Each vehicle of a hire fleet shows its number at the front.

1. The number has six characters, 60 mm high, in a field 200 mm wide. No fastener may cover it, and it needs a border of 10 mm all round.
2. It is mounted on a flat area of a painted plastic bumper. The area is 236 mm wide. Two 4.5 mm holes for M4 button-head screws lie on a level line, 78 mm to each side of the middle.
3. From that line the flat area reaches 19 mm up and 125 mm down.
4. The plastic grows and shrinks by about 0.5 mm between the holes over the seasons.
5. Rain, road salt and a washing brush. 200 a year, each with its own number, changed when a vehicle is renumbered.

Six characters and their border need 220 x 80 mm. The screw heads must stay above that, so the plate becomes 220 x 100 mm, with the screws 34 mm above its middle. Under the 7.6 mm heads 80 mm remain free. The plate reaches 16 mm above the screws' line and 84 mm below it, so it stays on the flat area.

It carries no load, and 1 mm of aluminium 5052 is enough and doesn't rust. Laser cutting needs no tool, which fits 200 pieces, and powder coating gives the white ground. The white plate alone would show no number, so its six characters are put on before it is fitted, from 10 to 70 mm above the lower edge. They are of black cast vehicle film, cut for each number, which needs no tool either and stands rain, salt and brush. The film needs a smooth, clean ground to hold, so the powder is a smooth gloss one, and it is degreased first.

The holes are slots, 16 x 4.5 mm and level. They let the bumper grow and shrink without buckling the plate, provided that the screws are only lightly tightened, on locking nuts, so that the plate can slide under their heads. The corners have a radius of 6 mm, so that the brush doesn't catch.

The part in build123d (millimetres):

```python
"""Number plate. The origin is the middle of its back, 34 below the screws' line; y points up and z to the front."""

from build123d import *

PLATE = (220, 100)
PLATE_SCREWS = (78, 34)
CUT = Mode.SUBTRACT
X, Y, Z = Vector(1, 0, 0), Vector(0, 1, 0), Vector(0, 0, 1)


def across(axis, at):
    """The plane square to an axis: its sketch is drawn in (y, z), (x, z) or (x, y)."""
    return {"x": Plane.YZ.offset(at), "y": Plane.XZ.offset(-at), "z": Plane.XY.offset(at)}[axis]


def outline(corners):
    """A face through corners (u, v) or (u, v, radius)."""
    with BuildSketch(mode=Mode.PRIVATE) as sketch:
        face = Face(Wire.make_polygon([c[:2] for c in corners]))
        add(face if face.normal_at().Z > 0 else -face)
        for corner in corners:
            if len(corner) > 2 and corner[2]:
                fillet(sketch.vertices().sort_by_distance((*corner[:2], 0))[0], corner[2])
    return sketch.sketch.face()


def window(u, v, radius=0):
    return outline([(u[0], v[0], radius), (u[1], v[0], radius), (u[1], v[1], radius), (u[0], v[1], radius)])


def prism(face, axis, span, mode=Mode.ADD):
    low, high = sorted(span)
    extrude(across(axis, low) * face, amount=high - low, dir={"x": X, "y": Y, "z": Z}[axis], mode=mode)


def block(x, y, z, mode=Mode.ADD, radius=0):
    prism(window(sorted(x), sorted(y), radius), "z", z, mode)


def pair(value, middle=0):
    return (middle - value, middle + value)


# The number, in black film on the white front, lies within x = -100 to 100 and y = -40 to 20; it isn't drawn
with BuildPart() as plate:
    block(pair(PLATE[0] / 2), pair(PLATE[1] / 2), (0, 1), radius=6)
    for x in pair(PLATE_SCREWS[0]):
        block(pair(8, x), pair(2.25, PLATE_SCREWS[1]), (0, 1), CUT, 2.2)

result = plate.part
```
